We need the rear cap of a servo motor. It protects the encoder and carries the feedback receptacle. Distances run rearward from the rear shield's back face.

- Shield: 82 mm bore, 8 mm deep, for a spigot with an O-ring of 2 mm cord; four M4 threads on a 98 mm circle, at 45° to the upright
- Inside: encoder 58 mm across; the plugs on its board reach 15.4 mm
- Receptacle on the axis: M20 x 1.5 thread 7 mm long, 27 mm flange with an O-ring under it; its pins reach 11 mm inward from the flange, and their cable bends at 10 mm radius
- Room: 50 mm long without the receptacle, inside a 140 mm square
- IP65 against coolant; up to 120 °C inside
- Must come off its O-ring without damage when the encoder is changed
- 3,000 a year

Coolant, heat and a screwed-in connector call for metal, and 3,000 caps a year pay for a die: aluminium A380, die cast, with only the spigot, the joint and end faces and the holes machined.

The height follows from what is inside. Plugs reach 15.4 mm, and the pins take 11 mm from the other end. At 39 mm there are 12.6 mm between them for the cable's bend and a loose turn.

The spigot is 81.92 mm across and 7.5 long, so it stops short of the bore's floor and the flange closes the joint. Its groove, 3 wide and 1.5 deep, squeezes the 2 mm cord by about a quarter. Four ears on a 92 mm flange take the M4 screws outside the seal.

The end wall is 3 mm, thickened to 7 in a 28 mm boss for the receptacle's full thread. Its face is turned flat for the O-ring. The sides taper 3.3° outside and 1.5° inside to leave the die. Two notches in the joint face take a lever.

The model, in CadQuery:

```python
"""Encoder cover."""

import math
import cadquery as cq

PLAY = 0.08  # off a spigot's diameter
LEAD_IN = 0.5
STOCK = 0.5  # on machined faces of the die castings
DRAFT = 1.5
CORE_DRAFT = 3
CAST_R = 1
CLEARANCE = {2.5: 2.9, 3: 3.4, 4: 4.5, 5: 5.5, 6: 6.6}
GLAND_DEPTH = 1.5
GLAND_W = 3
PRY_W, PRY_REACH, PRY_H = 10, 3.5, 1.5  # two notches, to lever the cover off its O-ring
FRAME = 140
SPIGOT_L = 8
GLAND_FROM = 2.5
WELL_MOUTH_D = 82
COVER_R = 49
COVER_OD, COVER_H, COVER_WALL, COVER_FLANGE_D, COVER_FLANGE_T, COVER_EAR_R = 82, 39, 3, 92, 4, 5.5
COVER_SPIGOT_L, COVER_SPIGOT_BORE, COVER_BOSS_OD, COVER_END_T = 7.5, 74, 28, 7
FEEDBACK_THREAD = 20


def lean(height, angle=DRAFT):
    return height * math.tan(math.radians(angle))


def outline(corners):
    """A closed section through corners (radius, z) or (radius, z, fillet radius), to be revolved."""
    points = [corner[:2] for corner in corners]
    section = cq.Sketch().polygon([*points, points[0]])
    for u, v, *radius in corners:
        if radius:
            section = section.reset().vertices(cq.selectors.NearestToPointSelector((u, v, 0))).fillet(radius[0])
    return section.reset()


def spigot_profile(d, length, start, way):
    """Outside of a spigot from its tip to its root at z = start, with a lead-in and an O-ring groove."""
    r, low = (d - PLAY) / 2, d / 2 - GLAND_DEPTH
    near = GLAND_FROM if length >= SPIGOT_L else GLAND_FROM - LEAD_IN
    steps = [(r - LEAD_IN, length), (r, length - LEAD_IN), (r, near + GLAND_W), (low, near + GLAND_W), (low, near), (r, near), (r, 0)]
    return [(radius, start + way * z) for radius, z in steps]


def eared(d, radius):
    """A round flange with ears for screws blended into it."""
    return (
        cq.Sketch()
        .circle(d / 2)
        .parray(COVER_R, 45, 360, 4)
        .circle(radius)
        .reset()
        .clean()
        .vertices()
        .filter(lambda v: abs(math.hypot(v.X, v.Y) - d / 2) < 1e-3 and abs(v.Y) > 1)
        .fillet(3 * CAST_R)
        .reset()
    )


def pry_notches(d):
    """Two notches in the joint face of a cast flange of that diameter, at its top and bottom."""
    notches = cq.Sketch().rarray(1, d, 1, 2).rect(PRY_W, 2 * PRY_REACH).reset().vertices().fillet(CAST_R).reset()
    return cq.Workplane("XY", origin=(0, 0, -STOCK)).placeSketch(notches).extrude(PRY_H + STOCK, taper=CORE_DRAFT)


def cover_casting():
    """z = 0 on the rear shield's back face"""
    inside, spigot_end = COVER_H - COVER_WALL, -COVER_SPIGOT_L - STOCK
    bore, boss = COVER_SPIGOT_BORE / 2, COVER_H - COVER_END_T
    flange = (
        cq.Workplane("XY", origin=(0, 0, -STOCK))
        .placeSketch(eared(COVER_FLANGE_D, COVER_EAR_R))
        .extrude(COVER_FLANGE_T + STOCK, taper=CORE_DRAFT)
        .faces(">Z")
        .workplane()
        .hole(COVER_OD - 2)
    )
    wall = outline([
        (bore, spigot_end), (WELL_MOUTH_D / 2 + STOCK, spigot_end), (WELL_MOUTH_D / 2 + STOCK + lean(COVER_SPIGOT_L), -STOCK), (COVER_OD / 2 + 2, -STOCK),
        (COVER_OD / 2 + 2, COVER_FLANGE_T), (COVER_OD / 2, COVER_FLANGE_T, CAST_R), (COVER_OD / 2 - lean(COVER_H, 2 * DRAFT), COVER_H + STOCK, 5 * CAST_R),
        (FEEDBACK_THREAD / 2 - 2, COVER_H + STOCK), (FEEDBACK_THREAD / 2 - 2 + lean(COVER_END_T, CORE_DRAFT), boss), (COVER_BOSS_OD / 2, boss, CAST_R),
        (COVER_BOSS_OD / 2 + 1, inside, CAST_R), (bore - lean(inside - spigot_end), inside, 2 * CAST_R)])
    shell = cq.Workplane("XZ").placeSketch(wall).revolve(360, (0, 0, 0), (0, 1, 0))
    return flange.union(shell).cut(pry_notches(COVER_FLANGE_D))


casting = cover_casting()
turning = (
    cq.Workplane("XZ")
    .polyline([(FRAME, 0), (FRAME, -2 * COVER_SPIGOT_L), (0, -2 * COVER_SPIGOT_L), (0, -COVER_SPIGOT_L),
               *spigot_profile(WELL_MOUTH_D, COVER_SPIGOT_L, 0, -1)])
    .close()
    .revolve(360, (0, 0, 0), (0, 1, 0))
)
facing = cq.Workplane("XY", origin=(0, 0, COVER_H)).circle(COVER_OD / 2).extrude(2 * STOCK)
cover = (
    casting.cut(turning)
    .cut(facing)
    .faces(">Z")
    .workplane(origin=(0, 0, COVER_H))
    .hole(FEEDBACK_THREAD)
    .faces(">Z")
    .workplane(origin=(0, 0, COVER_H))
    .polarArray(COVER_R, 45, 360, 4)
    .hole(CLEARANCE[4])
)

result = cover
```
